This screw presses a pad up against the underside of a table to hold a grater. Depths are below the tabletop's upper face.

- Jaw: M8 x 1.25 thread from 40.5 to 49.6 mm deep, axis vertical.
- Tables 10 to 25 mm thick, with full thread engagement throughout.
- Pad: a steel disc, 2.5 mm thick at its 5.4 mm bore, that must turn freely on the screw and bear on it squarely. The pad's top is 7.5 mm above the disc's underside, and there is 5.5 mm of height inside it for the screw's end.
- The disc is kept on by a snap ring for a 5 mm shaft, 0.8 mm wire.
- Turned by bare hand with 2 N m, giving 1,550 N.
- The table's frame may stand 24.9 mm from the screw's axis.
- Kitchen damp. 50,000 a year.

One 8 mm rod makes screw and handle together, so nothing has to be joined. C10C bends without cracking and is zinc plated last.

On a 10 mm table the disc sits 17.5 mm deep, so the thread must reach 49.6 - 17.5 = 32.1 mm down the rod. I cut 38.4 mm and start the bends after it.

The handle is a triangular loop, 38 mm wide, bent at an 8 mm radius. It swings 19 mm from the axis and clears the frame. At its edges 2 N m is about 53 N a side. Its end stops just short of the stem.

The tip is turned to a 5 mm spigot, 4.7 mm long, which leaves 0.8 mm of the height inside the pad. The shoulder carries the load: 1,550 N on 15.6 mm² is 99 MPa. A groove 4.2 mm across at its bottom, 3.2 mm above the shoulder, takes the snap ring and leaves the disc about 0.3 mm free.

The model, in CadQuery:

```python
"""Clamp screw. M8 rod with a triangular loop, and a grooved spigot for the pad above its shoulder.

The origin is on the screw's axis at the shoulder, where the disc's underside bears; z points up.
"""

from math import cos, radians, sin, tan
import cadquery as cq

M8 = 8
LOOP_SLOPE, LOOP_R, LOOP_BASE, LOOP_DROP, LOOP_GAP = 35, 8, 14, 65.5, 7.2
TIP_D, TIP_L, SCREW_CHAMFER = 5, 4.7, 0.5
RING_Z = 3.2
GROOVE_D = 4.2
GROOVE_R = 0.5
LOOP_CORNER = LOOP_BASE / 2 + LOOP_R / tan(radians(LOOP_SLOPE / 2))
LOOP_APEX = LOOP_DROP - LOOP_CORNER * tan(radians(LOOP_SLOPE))

end = (-LOOP_GAP * cos(radians(LOOP_SLOPE)), -LOOP_APEX - LOOP_GAP * sin(radians(LOOP_SLOPE)))

# Where the bends meet the straight runs
apex_trim = LOOP_R * tan(radians((90 - LOOP_SLOPE) / 2))
bend_y = LOOP_BASE / 2 + LOOP_R * sin(radians(LOOP_SLOPE))
bend_z = -LOOP_DROP + LOOP_R * (1 + cos(radians(LOOP_SLOPE)))

path = (
    cq.Workplane("YZ")
    .moveTo(0, 0)
    .lineTo(0, -LOOP_APEX + apex_trim)
    .tangentArcPoint(
        (apex_trim * cos(radians(LOOP_SLOPE)), -LOOP_APEX - apex_trim * sin(radians(LOOP_SLOPE))),
        relative=False,
    )
    .lineTo(bend_y, bend_z)
    .tangentArcPoint((LOOP_BASE / 2, -LOOP_DROP), relative=False)
    .lineTo(-LOOP_BASE / 2, -LOOP_DROP)
    .tangentArcPoint((-bend_y, bend_z), relative=False)
    .lineTo(*end)
)

rod = cq.Workplane("XY").circle(M8 / 2).sweep(path).faces(">Z").chamfer(SCREW_CHAMFER)
tip = cq.Workplane("XY").circle(TIP_D / 2).extrude(TIP_L).faces(">Z").chamfer(SCREW_CHAMFER)
groove = (
    cq.Workplane("XZ")
    .moveTo(GROOVE_D / 2 + GROOVE_R, RING_Z)
    .circle(GROOVE_R)
    .revolve(360, (0, 0, 0), (0, 1, 0))
)

result = rod.union(tip).cut(groove)
```
